- Carries a fingertip's push through the wall of a laptop cooling pad to a small switch.
- Datum: the switch's front face, distances outward.
- The switch's plunger is ∅3.5 mm and ends at 3.25 mm. It travels 0.25 mm at 1.6 N and springs back by itself.
- The wall lies from 2.4 to 4.9 mm, with a ∅7 mm hole in line with the plunger.
- The cap is fitted to the switch before both slide up to the wall from inside.
- It must never hold the switch down, and must not fall out of the case if it comes off the plunger.
- Two per pad, so 120,000 a year.

The cap rides on the plunger alone and touches nothing else, so the switch's own spring sets its position. A socket 2.45 mm deep is 0.06 mm tight on the ∅3.5 plunger. That puts the cap's inner end 0.8 mm from the switch's face, more than three times the travel.

The body is 6.5 mm across and leaves 0.25 mm round it in the hole. It is 5.9 mm long, so it stands about 1.8 mm out of the wall and is still proud when pressed. Its outer edge is rounded at 0.8 mm.

A flange, 8.5 mm across and 1 mm thick, cannot pass the hole and keeps a loose cap in the case. It stays about 0.6 mm behind the wall; if it touched, it could press on the switch.

ABS, injection-moulded and parted at the flange, with a core pin for the socket.

The part in CadQuery (millimetres):

```python
"""Button cap. Z points outward; z = 0 is the cap's inner end, 0.8 mm out from the switch's front face."""

import cadquery as cq

PLUNGER_D = 3.5
CAP_D = 6.5
CAP_SOCKET = 2.45

cap = (
    cq.Workplane("XZ")
    .polyline([(0, 0), (CAP_D / 2, 0), (CAP_D / 2 - 0.1, 5.9), (0, 5.9)])
    .close()
    .revolve(360, (0, 0), (0, 1))
    .edges(">Z")
    .fillet(0.8)
)

# its flange lies behind the wall and clear of it
cap = cap.union(cq.Workplane("XY").circle(CAP_D / 2 + 1).extrude(1))
cap = cap.cut(cq.Workplane("XY").circle((PLUNGER_D - 0.06) / 2).extrude(CAP_SOCKET))

result = cap
```
